In a screw jack for a robot arm the ball nut turns and the screw slides. Your part holds that nut, runs in the bearings and takes the drive.

Lengths start at the outer face of the first bearing. Two angular contact bearings, 30 x 47 x 9, sit at 0 to 9 and 29 to 38 mm; each takes thrust one way. The nut is 24 mm across and 32 long, with a keyway in its side, 4 mm wide and 2 deep, from 4 to 20 mm off the end that goes in first. The 12 mm screw passes right through. A pinion of 36 teeth, module 1, runs 46 mm off the axis with its teeth from 16 to 28. The chamber between the bearings has a radius of 31 mm.

Thrust is 2.8 kN, 5.5 at peak, either way. Grease inside, closed case. Four a year.

Making gear, journals and nut housing in one piece keeps them true to each other in 38 mm of length. It is turned from C45 and hobbed.

Centres of 46 mm give 56 teeth, 58 mm over the tips. They run from 17 to 27 mm, inside the pinion's width. Between the 30 mm journals the body is 36 mm across, and its shoulders pass the thrust to the bearings' inner rings.

The nut drops into a 24 mm bore and rests on a floor 3 mm thick with a 16 mm hole for the screw. At peak the floor shears with 5,500 / (π x 24 x 3) = 24 MPa. A circlip in a groove at 35 mm holds the nut the other way.

Under the journals the wall is 3 mm, 2.4 at the groove. An M4 set screw at 13 mm, between bearing and teeth, enters the nut's keyway and turns it.

CAD program (FreeCAD, mm):

```python
"""Nut gear. z = 0 is the foot of the case, 10 mm before the outer face of the first bearing."""

import math
import FreeCAD as App
import Part
from FreeCAD import Vector

EDGE = 0.5  # lead-in of bores, spigots and shaft ends
CLIP_SLOT = 1.3
BEARINGS = {"7906": (30, 47, 9)}
PRESSURE_ANGLE, BACKLASH = 20, 0.1
THROUGH = 400
JACK_MODULE, JACK_TEETH, JACK_FACE = 1, (56, 36), 10
CASE_FLOOR = 10
CASE_HEIGHT = 39
SCREW_D = 12
BALL_NUT = (24, 32)
NUT_SEAT = 3
NUT_GROOVE = 25.2
X = Vector(1, 0, 0)
Z = Vector(0, 0, 1)
BOTH = (-1, 1)


def polar(radius, degrees):
    return radius * math.cos(math.radians(degrees)), radius * math.sin(math.radians(degrees))


def drill(shape, point, out, d, depth=THROUGH):
    """A hole into the face that looks toward out."""
    return shape.cut(Part.makeCylinder(d / 2, depth, point, out * -1))


def seat(shape, point, out, d, depth=THROUGH):
    """A bore that fits, with its lead-in."""
    shape = drill(shape, point, out, d, depth)
    return shape.cut(Part.makeCone(d / 2 + EDGE, d / 2, EDGE, point, out * -1))


def half_section(*points):
    """Section of a turned piece through (radius, z). Outer corners are broken by EDGE."""
    turn = lambda a, b, c: (b - a).cross(c - b).y
    spots = [Vector(r, 0, z) for r, z in points]
    sense = sum(turn(Vector(), a, b) for a, b in zip(spots, spots[1:] + spots[:1]))
    outline = []
    for k, b in enumerate(spots):
        a, c = spots[k - 1], spots[(k + 1) % len(spots)]
        broken = b.x > 0 and turn(a, b, c) * sense > 0
        outline += [b + (a - b).normalize() * EDGE, b + (c - b).normalize() * EDGE] if broken else [b]
    return Part.Face(Part.makePolygon(outline + outline[:1]))


def gear_outline(module, count, z):
    """Involute teeth, one of them on +x."""
    alpha, pitch = math.radians(PRESSURE_ANGLE), module * count / 2
    base, tip, root = pitch * math.cos(alpha), pitch + module, pitch - 1.25 * module
    involute = lambda angle: math.tan(angle) - angle
    half = lambda r: math.degrees((math.pi * module / 2 - BACKLASH) / (2 * pitch) + involute(alpha) - involute(math.acos(min(base / r, 1))))
    radii = [root, pitch, tip]
    edges = []
    for k in range(count):
        middle = 360 * k / count
        rising, falling = ([Vector(*polar(r, middle + side * half(r)), z) for r in radii] for side in BOTH)
        following = Vector(*polar(root, middle + 360 / count - half(root)), z)
        edges += [
            Part.Arc(*rising).toShape(),
            Part.LineSegment(rising[-1], falling[-1]).toShape(),
            Part.Arc(*reversed(falling)).toShape(),
            Part.LineSegment(falling[0], following).toShape(),
        ]
    return Part.Face(Part.Wire(edges))


GEAR_ROOM = CASE_FLOOR + BEARINGS["7906"][2]  # where the gears' room begins
NUT_GEAR_TEETH = CASE_HEIGHT - 2 - JACK_FACE  # where the teeth begin, over the case's foot
NUT_GEAR_BOSS = 36


def make_nut_gear():
    (journal, _, width), (bore, length), boss = BEARINGS["7906"], BALL_NUT, NUT_GEAR_BOSS / 2
    floor, top = CASE_FLOOR + NUT_SEAT, CASE_HEIGHT + width
    teeth = gear_outline(JACK_MODULE, JACK_TEETH[0], NUT_GEAR_TEETH).extrude(Z * JACK_FACE)
    section = half_section((0, CASE_FLOOR), (journal / 2, CASE_FLOOR), (journal / 2, GEAR_ROOM), (boss, GEAR_ROOM), (boss, CASE_HEIGHT), (journal / 2, CASE_HEIGHT), (journal / 2, top), (0, top))
    gear = teeth.fuse(section.revolve(Vector(), Z, 360)).removeSplitter()
    gear = seat(gear, Vector(0, 0, top), Z, bore, top - floor)
    gear = drill(gear, Vector(0, 0, top), Z, SCREW_D + 4)
    gear = drill(gear, Vector(0, 0, floor + length), Z * -1, NUT_GROOVE, CLIP_SLOT)  # DIN 472 24 x 1.2
    gear = drill(gear, Vector(boss, 0, (GEAR_ROOM + NUT_GEAR_TEETH) / 2), X, 4, boss)  # M4, for a set screw in the nut's keyway
    return gear


result = make_nut_gear()
Part.show(result)
```
